Forearm of a welding robot, 400 a year, no metal moulds. Datum: wrist centre; x forward, y left, z up.

- Rear: face at x −438 on a 100 mm spigot, 3 deep; six M6 on 76 from 30°; 5 mm pin at radius 44, 15° (angles from y). A seal lip, 149 across, runs on this face.
- Front: a wrist 110 wide, 112 at its front ring, swings ±110° about y. Each side takes a bearing cap: 108 across and 8 deep, 82 spigot, six M4 on 94 from 15° (from x, turning down on the left side and up on the right), outer faces at y ±77.
- Two motors, 40 square and 112 long behind their flanges, lie along y at z 74, x −260 and −343. Each has a plate 160 × 40 × 4, four M4 at 144 × 20, centred at x −301, seats y 58 and −51.
- Belts run to the wrist outside both prongs, under screwed covers.
- A 20 mm torch cable passes along x; leads enter through a 36 × 18 slot at z 62.
- 100 N m static bending at the rear.

Three things compete for the middle of this part: torch cable, motors and wrist. I stack them. The cable gets an open-bottomed channel 88 mm wide with its roof at z 46. The motors lie across a hump above it, 8 mm clear of that roof. In front the body splits into two prongs 118 mm apart, which leaves 4 mm beside each cheek of the wrist and 3 mm beside its ring. At 114 mm the ring would have 1 mm, which is too little, because the prongs' inner faces and the ring both stay as cast: at ±1.2 mm on each width, usual for sand castings of this size, they lose 0.6 mm a side each, 1.2 mm together, and the ring could foul by 0.2 mm even before the core shifts. At 118 mm, 1.8 mm is left for that shift, and the cap screws still have 10 mm of thread.

A hollow shape like this suits a cored sand casting, and A356 keeps it light. Both sides are milled flat at y ±77, so the cap seats, cover faces and belt ways are cut from the same two directions. Pockets in the sides take the lead connectors.

The rear wall is 13 mm thick behind the spigot seat. There 100 N m puts 4 × 100/(6 × 0.076) = 880 N on the most loaded M6, which is little for that screw. The rear face is machined for the seal lip.

The part in CadQuery (millimetres):

```python
"""Forearm."""

import math
import cadquery as cq


def side(y):
    """The side view at y: its sketch coordinates are x and z."""
    return cq.Workplane("XZ", origin=(0, y, 0))


def plan(z):
    return cq.Workplane("XY", origin=(0, 0, z))


def across(x):
    """The end view at x: its sketch coordinates are y and z."""
    return cq.Workplane("YZ", origin=(x, 0, 0))


def facing(way, x=0, y=0, z=0):
    """A workplane at that point whose normal is "+X", "-Y" and so on."""
    normal = tuple((1 if way[0] == "+" else -1) * (way[1] == axis) for axis in "XYZ")
    return cq.Workplane(cq.Plane((x, y, z), (0, 1, 0) if way[1] == "X" else (1, 0, 0), normal))


def polar(r, angle):
    return r * math.cos(math.radians(angle)), r * math.sin(math.radians(angle))


def ring(pcd, count, start=0):
    return [polar(pcd / 2, start + 360 * k / count) for k in range(count)]


def grid(width, height):
    return [(u * width / 2, v * height / 2) for u in (-1, 1) for v in (-1, 1)]


def oblong(x0, x1, y0, y1, r):
    """The corner arcs (centre x, centre y, radius) of a rounded rectangle."""
    return [(x0 + r, y0 + r, r), (x1 - r, y0 + r, r), (x1 - r, y1 - r, r), (x0 + r, y1 - r, r)]


def rounded(corners, radius=None):
    """The arcs of an anticlockwise polygon with corners (x, y, radius), or (x, y) and one radius for all."""
    arcs = []
    for before, here, after in zip(corners[-1:] + corners[:-1], corners, corners[1:] + corners[:1]):
        r, point = radius or here[2], cq.Vector(*here[:2])
        a, b = (cq.Vector(*before[:2]) - point).normalized(), (cq.Vector(*after[:2]) - point).normalized()
        centre = point + (a + b) * (r / abs(a.cross(b).z))
        arcs.append((centre.x, centre.y, math.copysign(r, b.cross(a).z)))
    return arcs


def lean(length):
    return abs(length) * math.tan(math.radians(DRAFT))


def swung(points, angle):
    """The points turned anticlockwise about the origin."""
    return [polar(math.hypot(u, v), angle + math.degrees(math.atan2(v, u))) for u, v in points]


def pitch_radius(belt, teeth):
    return teeth * belt["pitch"] / (2 * math.pi)


def centres(belt):
    """The distance between the two pulleys of a tight belt."""
    free = belt["pitch"] * (belt["teeth"] - (belt["driver"] + belt["driven"]) / 2)
    return (free + math.sqrt(free**2 - 8 * pitch_radius(belt, belt["driver"] - belt["driven"]) ** 2)) / 4


DRAFT, STOCK, LEAD_IN = 1.5, 3, 0.5
PITCH = {3: 0.5, 4: 0.7, 5: 0.8, 6: 1, 8: 1.25, 10: 1.5, 12: 1.75, 16: 2}
NOTCH_W, NOTCH_DEPTH = 4, 2  # an axis is at zero when a 4 mm key enters both its notches
PIN_DEPTH = 6.5
SERVO_40 = {"shaft_l": 25}
J4_UNIT = {"out_d": 100, "out_pcd": 76}
WAVE_PIN = {"J4": (5, polar(44, 15))}
J5_BELT = {"pitch": 3, "teeth": 210, "driver": 30, "driven": 30}
J6_BELT = {"pitch": 3, "teeth": 264, "driver": 30, "driven": 30}
SLIM_OVERHANG = 1
ANCHOR_ANGLE = 150
ANCHOR_R = {"elbow": 56, "forearm": 53}
ANCHOR_SPOTS = [(10.5, -7), (10.5, 7)]
ZERO_PAD_HALF = 10
J4_BORE = 50
FOREARM_REAR, FOREARM_HALF, FOREARM_LIP, FOREARM_WALL_X = -438, 77, 4, -422
COVER = [(0, 0, 57), *rounded([(0, 57, 1), (-45, 60, 100), (-226, 110, 40), (-370, 110, 40), (-432, 88, 13), (-432, 22, 13), (-232, 19, 150), (-95, -16, 100), (-36, -45, 1)])[1:-1]]
COVER_SPOTS = [(-420, 34), (-366, 103), (-234, 103), (-275, 26.5), (-70, 59.5), (-85, -13)]
CHEEK = rounded([(-450, -86), (-130, 5), (-450, 90)], 2)
SIDE_POCKET = rounded([(-104, -6, 8), (-104, 64, 8), (-227, 99, 30), (-368, 99, 30), (-423, 80, 6), (-423, 48, 6), (-406, 33, 6), (-231, 31, 150)])
CHANNEL_HALF, CHANNEL_ROOF, WINDOW_X, FORK_HALF, FORK_X, FORK_SLOPE = 44, 46, -200, 59, -80, 15.5  # the prongs clear the wrist's ring by 3 mm, as both stay as cast
WRIST_MOTOR_Z = 74
PLATE_Y = 58
PLATE_SCREWS = (144, 20)
J5_MOTOR_X, J6_MOTOR_X = (-math.sqrt(centres(belt) ** 2 - WRIST_MOTOR_Z**2) for belt in (J5_BELT, J6_BELT))
J5_BELT_ANGLE, J6_BELT_ANGLE = math.degrees(math.atan2(WRIST_MOTOR_Z, J5_MOTOR_X)), math.degrees(math.atan2(-WRIST_MOTOR_Z, J6_MOTOR_X))
BELT_WAY_Y, BELT_WAY_HALF, BELT_WAY_L = 67, 18, 125  # the J5 belt runs sunk under the flat right cover
BELT_WAY = [(0, 0, BELT_WAY_HALF), (*polar(BELT_WAY_L, J5_BELT_ANGLE), BELT_WAY_HALF)]
J6_WAY_DEPTH = 2  # the left prong and its cap are relieved under the J6 belt
J6_WAY = [(0, 0, BELT_WAY_HALF), (*polar(BELT_WAY_L, J6_BELT_ANGLE), BELT_WAY_HALF)]
PLATE_X, PLATE_SEAT_Y = (J5_MOTOR_X + J6_MOTOR_X) / 2, {1: PLATE_Y, -1: SERVO_40["shaft_l"] + SLIM_OVERHANG - FOREARM_HALF}
PLATE_SEAT = (PLATE_X - 83, PLATE_X + 83, WRIST_MOTOR_Z - 20.5, WRIST_MOTOR_Z + 20.5, 7)
MOTOR_BAY, HARNESS_BAY, HARNESS_Z = oblong(PLATE_X - 65, PLATE_X + 65, 52, 96, 5), oblong(-419, -387, 52, 78, 5), 62
HARNESS_FACE, HARNESS_SLOT, HARNESS_SLOT_DEPTH = facing("-X", FOREARM_REAR, 0, HARNESS_Z), [(-9, 0, 9), (9, 0, 9)], 23  # passes an M12 coupler beside three leads
COUPLER_SCREW = 42
COUPLER_SPOTS = {"power": (-385, 43), "encoder": (-325, 40)}
POCKET_Y = PLATE_Y + 2.5
CAP_Y = 69
CAP_D = 108
CAP_SPIGOT = 82
CAP_SPOTS = ring(94, 6, 15)
# stepped bores: the face, then (diameter, depth below the face, lead-in chamfer) of each step
FOREARM_SEATS = {
    "J4 shaft": (facing("-X", FOREARM_REAR), [(J4_UNIT["out_d"], 3, LEAD_IN), (J4_BORE, 20, 0)]),
    "left cap": (facing("+Y", y=FOREARM_HALF), [(CAP_D, FOREARM_HALF - CAP_Y, 0), (CAP_SPIGOT, 22, LEAD_IN)]),
    "right cap": (facing("-Y", y=-FOREARM_HALF), [(CAP_D, FOREARM_HALF - CAP_Y, 0), (CAP_SPIGOT, 22, LEAD_IN)]),
}
# face, spots, diameter, depth and kind: clear, reamed, tapped (blind) or threaded (right through)
FOREARM_HOLES = {
    "J4 shaft": (facing("-X", FOREARM_REAR + 3), ring(J4_UNIT["out_pcd"], 6, 30), 6.6, 16, "clear"),
    "J4 pin": (facing("-X", FOREARM_REAR + 3, *WAVE_PIN["J4"][1]), [(0, 0)], WAVE_PIN["J4"][0], PIN_DEPTH, "reamed"),
    "anchor": (facing("-X", FOREARM_REAR), swung([(ANCHOR_R["forearm"] + u, v) for u, v in ANCHOR_SPOTS], -ANCHOR_ANGLE), 4, 9.5, "tapped"),
}
for name, way, hand in (("left", "+Y", 1), ("right", "-Y", -1)):
    FOREARM_HOLES[f"{name} cover"] = (facing(way, y=hand * FOREARM_HALF), [(x, -hand * z) for x, z in COVER_SPOTS], 4, 9, "tapped")
    FOREARM_HOLES[f"{name} cap"] = (facing(way, y=hand * CAP_Y), CAP_SPOTS, 4, CAP_Y - FORK_HALF, "threaded")
    FOREARM_HOLES[f"{name} clamping"] = (facing(way, -210, hand * (PLATE_Y + STOCK), 64), [(0, 0)], 9, PLATE_Y + STOCK, "clear")  # holds it on the mill
    FOREARM_HOLES[f"{name} plate"] = (facing(way, PLATE_X, PLATE_SEAT_Y[hand], WRIST_MOTOR_Z), grid(*PLATE_SCREWS), 4, 9.5, "tapped")
    FOREARM_HOLES[f"{name} clip"] = (facing(way, COUPLER_SCREW, hand * POCKET_Y), [(x, -hand * z) for x, z in COUPLER_SPOTS.values()], 3, 7.5, "tapped")
BACK_FACE_D = 87
# zero marks: the face, the start and end of the run of the cutter's centre, and the depth
FOREARM_NOTCHES = {
    "J4": (facing("-Y", FOREARM_REAR, -FOREARM_HALF), (-7, 0), (12, 0), NOTCH_DEPTH),
    "J5": (side(-FOREARM_HALF), (63, 0), (59.5, 0), FOREARM_HALF - FORK_HALF + 1),
}


def outline(face, arcs, inset=0):
    """The wire round arcs (centre x, centre y, radius) that are joined by their tangents, anticlockwise; a negative radius is hollow."""
    arcs = [(x, y, r - inset) for x, y, r in arcs]
    runs = []
    for (ax, ay, ra), (bx, by, rb) in zip(arcs, arcs[1:] + arcs[:1]):
        turn = math.acos((ra - rb) / math.hypot(bx - ax, by - ay))
        u, v = polar(1, math.degrees(math.atan2(by - ay, bx - ax) - turn))
        runs.append(((ax + u * ra, ay + v * ra), (bx + u * rb, by + v * rb)))
    profile = face.moveTo(*runs[0][0])
    for (_, end), (following, _) in zip(runs, runs[1:] + runs[:1]):
        profile = profile.lineTo(*end).tangentArcPoint(following, relative=False)
    return profile.close()


def blend(view, sections):
    """A ruled loft through sections (level, arcs) or (level, arcs, inset)."""
    wires = [outline(view(level), *shape).val() for level, *shape in sections]
    return cq.Workplane(obj=cq.Solid.makeLoft(wires, True))


def drafted(view, arcs, parting, *ends, inset=0):
    """An extrusion from the parting to one end or two, with the foundry's draft."""
    return blend(view, [(level, arcs, inset + lean(level - parting)) for level in sorted((parting, *ends))])


def sunk(face, arcs, depth):
    """A cutter that goes from 1 mm above the face to the depth below it."""
    return outline(face.workplane(offset=1), arcs).extrude(-depth - 1)


def turned(section, face, spots=((0, 0),)):
    """A revolve of corners (diameter, height) about the face's normal, at each of the spots."""
    half = cq.Workplane("XZ").polyline([(d / 2, h) for d, h in section]).close()
    body = half.revolve(360, (0, 0, 0), (0, 1, 0)).val()
    return face.pushPoints(list(spots)).eachpoint(lambda spot: body.moved(spot), True)


def bore(face, steps):
    section, top = [(0, 1), (steps[0][0] + 2 * steps[0][2], 1)], 0
    for d, depth, lead_in in steps:
        section += [(d + 2 * lead_in, -top)] * bool(lead_in) + [(d, -top - lead_in), (d, -depth)]
        top = depth
    return turned([*section, (0, -top)], face)


def pilot(d, depth, kind):
    """The drill that starts these holes, and how deep its full diameter goes."""
    if kind == "clear":
        return d, depth + 1
    if kind == "reamed":
        return d - 0.2, depth + 1
    return round(d - PITCH[d] + 0.01, 1), depth + (3 * PITCH[d] if kind == "tapped" else 2.5 * PITCH[d])


def drill(face, spots, d, depth, kind):
    core, deep = pilot(d, depth, kind)
    full = depth + 2 * PITCH[d] if kind == "threaded" else depth
    section = [(0, 0.01), (d, 0.01), *[(d, -full), (core, -full)] * (core != d), (core, -deep), (0, -deep - 0.18 * core)]
    return turned(section, face, spots)


def notch(face, start, end, depth):
    return sunk(face, [(*start, NOTCH_W / 2), (*end, NOTCH_W / 2)], depth)


def forearm_skin():
    raw = FOREARM_HALF + STOCK
    cheek = (
        turned([(0, FOREARM_REAR - 8), (153, FOREARM_REAR - 8), (130, -100), (0, -100)], facing("+X"))
        .intersect(drafted(side, CHEEK, 0, -78, 78, inset=-2))
        .intersect(drafted(side, oblong(FOREARM_REAR - 4, 0, -120, 120, 8), 0, -78, 78))
    )
    slab = drafted(side, COVER, 0, -raw, raw, inset=-FOREARM_LIP)
    rims = cq.Compound.makeCompound(cheek.edges().vals() + slab.edges().vals())

    def is_joint(edge):
        """Whether the edge runs where the cheek meets the slab, away from the edges of either."""
        return cq.Vertex.makeVertex(*edge.positionAt(0.5).toTuple()).distance(rims) > 0.001

    skin = cheek.union(slab).edges().filter(is_joint).fillet(5)
    skin = skin.union(drafted(side, oblong(FOREARM_REAR - 3.5, FOREARM_REAR + 16, -ZERO_PAD_HALF, ZERO_PAD_HALF, 4), 0, -raw))
    for hand in (1, -1):
        skin = skin.cut(drafted(side, SIDE_POCKET, hand * raw, hand * POCKET_Y))
    return skin


def forearm_cores():
    def slope(height):
        return plan(107).center(WINDOW_X, 0).transformed(rotate=(0, FORK_SLOPE, 0)).workplane(offset=height)

    gap = [(WINDOW_X, CHANNEL_HALF), (FORK_X - 15, CHANNEL_HALF), (FORK_X, FORK_HALF), (120, FORK_HALF)]
    channel = oblong(-CHANNEL_HALF, CHANNEL_HALF, -160, CHANNEL_ROOF, 30)
    fork = (
        outline(plan(-130), rounded([(x, -y) for x, y in gap] + gap[::-1], 6))
        .extrude(280)
        .union(outline(across(FOREARM_WALL_X + 2), channel).extrude(WINDOW_X + 10 - (FOREARM_WALL_X + 2)))
        .union(blend(slope, [(-26, oblong(9, 110, -43, 43, 6)), (2, oblong(-14, 140, -56, 56, 6)), (60, oblong(-14, 140, -56, 56, 6))]))  # chamfer round the window
        .intersect(drafted(side, rounded([(-430, -110), (90, -110), (90, 100), (-190, 135), (-225, 100), (-430, 60)], 8), 0, -60, 60))
    )
    bays = [blend(side, [(-100, bay, 1.5), (-POCKET_Y, bay), (POCKET_Y, bay), (100, bay, 1.5)]) for bay in (MOTOR_BAY, HARNESS_BAY)]
    return [fork, *bays]


forearm = forearm_skin()
for core in forearm_cores():
    forearm = forearm.cut(core)
forearm = forearm.intersect(
    cq.Workplane("XY", origin=(FOREARM_REAR, -FOREARM_HALF, -100)).box(100 - FOREARM_REAR, 2 * FOREARM_HALF, 230, centered=False)
)
forearm = forearm.cut(across(FOREARM_WALL_X).circle(BACK_FACE_D / 2).extrude(4))
for hand, y in PLATE_SEAT_Y.items():
    forearm = forearm.cut(outline(side(y), oblong(*PLATE_SEAT)).extrude(y - hand * 80))
forearm = (
    forearm.cut(outline(side(-BELT_WAY_Y), BELT_WAY).extrude(80 - BELT_WAY_Y))
    .cut(sunk(facing("+Y", y=FOREARM_HALF), J6_WAY, J6_WAY_DEPTH))
    .cut(sunk(HARNESS_FACE, HARNESS_SLOT, HARNESS_SLOT_DEPTH))
)
for seat in FOREARM_SEATS.values():
    forearm = forearm.cut(bore(*seat))
for holes in FOREARM_HOLES.values():
    forearm = forearm.cut(drill(*holes))
for mark in FOREARM_NOTCHES.values():
    forearm = forearm.cut(notch(*mark))

result = forearm
```
